This panel closes the lower front of an outdoor cabinet and travels with its drawer. Depths are from its outer face, and heights from the mouth's lower edge.

- The mouth is 1,122 mm wide at height 0, and 1,194 mm from 62 to 231 mm.
- A 16 mm wide seal on the panel's inner face follows the mouth's edge.
- Four upright aluminium tubes, 18 mm square, at x = ±170 and ±500 mm, join the panel to the drawer, whose frame begins at depth 20.
- A hatch closes above. Its soft seal, with its underside at 228 to 232 mm and depths of 2 to 15, must be squeezed. Its side flanges' inner faces are at x = ±623.
- Soft corner seals at x = ±597 to ±617 begin at depth 17 and must be pressed. Rain that passes the hatch's seal must not run in.
- Room: x = ±635, heights −22 to 248.
- Edge load 150 N; 100 a year.

A wide, light panel in the rain calls for a folded tray. I use 2 mm 5052 aluminium, laser-cut, folded, welded at the corners and powder coated.

The face is 1,250 mm wide and 251 mm high, from 17 mm below the mouth's edge to 234 mm above it. It overlaps the mouth by 28 mm on each side, which gives the seal a flat seat. Its lower corners are clipped by 54 × 79 mm to follow the mouth.

Flanges 20 mm deep stiffen every edge. That is the sheet plus the 18 mm tubes, so flanges and tubes end level at the drawer's frame.

The top flange squeezes the hatch's seal. Behind that seal it turns up into a 12 mm lip, which stops water that gets past. The lip's rear face is at depth 20, so it presses the corner seals by 3 mm. It ends 8 mm short of the panel's sides and clears the hatch's flanges by 6 mm.

The model, in FreeCAD:

```python
"""Drawer front. y is the depth from its outer face; z is the height above the ground, with the mouth's lower edge at z = 174."""

import math
import FreeCAD as App
import Part
from FreeCAD import Vector

SKIN = 2  # outer sheet; inner bend radii equal the thickness
PANEL_HALF = 625
PANEL_DEEP = 20
FRONT_Z, FRONT_CLIP, FRONT_LIP, LIP_SHORT = (157, 408), (54, 79), 12, 8  # the lip ends between the hatch's side flanges
CORNER_GAP = 0.15
RELIEF = 0.8
BEND = 2 * SKIN  # outer bend radius
X, Y, Z = Vector(1, 0, 0), Vector(0, 1, 0), Vector(0, 0, 1)


def whole(half):
    """An outline that is symmetric about x = 0, from its right half."""
    return [*half, *((-x, y) for x, y in reversed(half))]


def strip(a, b, across):
    """The flat face between the edge from a to b and its copy moved by across."""
    return Part.Face(Part.makePolygon([a, b, b + across, a + across, a]))


low, top = FRONT_Z
face = [Vector(x, 0, z) for x, z in whole([(PANEL_HALF - FRONT_CLIP[0], low), (PANEL_HALF, low + FRONT_CLIP[1]), (PANEL_HALF, top)])]
ways = [(face[(k + 1) % 6] - face[k]).normalize() for k in range(6)]
inwards = [way.cross(Y) for way in ways]
# tangent of half the turn at each corner
turns = [math.tan(ways[k - 1].getAngle(ways[k]) / 2) for k in range(6)]

# the flat front ends where the bends start
flat = [face[k] + ways[k] * (BEND * turns[k]) + inwards[k] * BEND for k in range(6)]
solids = [Part.Face(Part.makePolygon(flat + flat[:1])).extrude(Y * SKIN)]

for k in range(6):
    a, b = face[k], face[(k + 1) % 6]
    way, inward = ways[k], inwards[k]
    first, last = turns[k], turns[(k + 1) % 6]

    # two flanges meet with their inner edges, and the weld fills the corner
    start = a + way * (SKIN * first + CORNER_GAP) + Y * BEND
    end = b - way * (SKIN * last + CORNER_GAP) + Y * BEND
    deep = PANEL_DEEP - 2 * SKIN if k == 2 else PANEL_DEEP  # the top flange leaves room for the lip's bend
    solids.append(strip(start, end, Y * (deep - BEND)).extrude(inward * SKIN))

    start = a + way * (BEND * first + RELIEF) + inward * BEND
    end = b - way * (BEND * last + RELIEF) + inward * BEND
    solids.append(strip(start, end, Y * SKIN).revolve(start + Y * BEND, way, 90))

# the lip turns up from the back of the top flange
lip_half = PANEL_HALF - LIP_SHORT
start = Vector(-lip_half, PANEL_DEEP - 2 * SKIN, top)
end = Vector(lip_half, PANEL_DEEP - 2 * SKIN, top)
solids.append(strip(start, end, Z * -SKIN).revolve(start + Z * SKIN, X, 90))
solids.append(Part.makeBox(2 * lip_half, SKIN, FRONT_LIP - SKIN, Vector(-lip_half, PANEL_DEEP - SKIN, top + SKIN)))

result = solids[0].multiFuse(solids[1:]).removeSplitter()
Part.show(result)
```
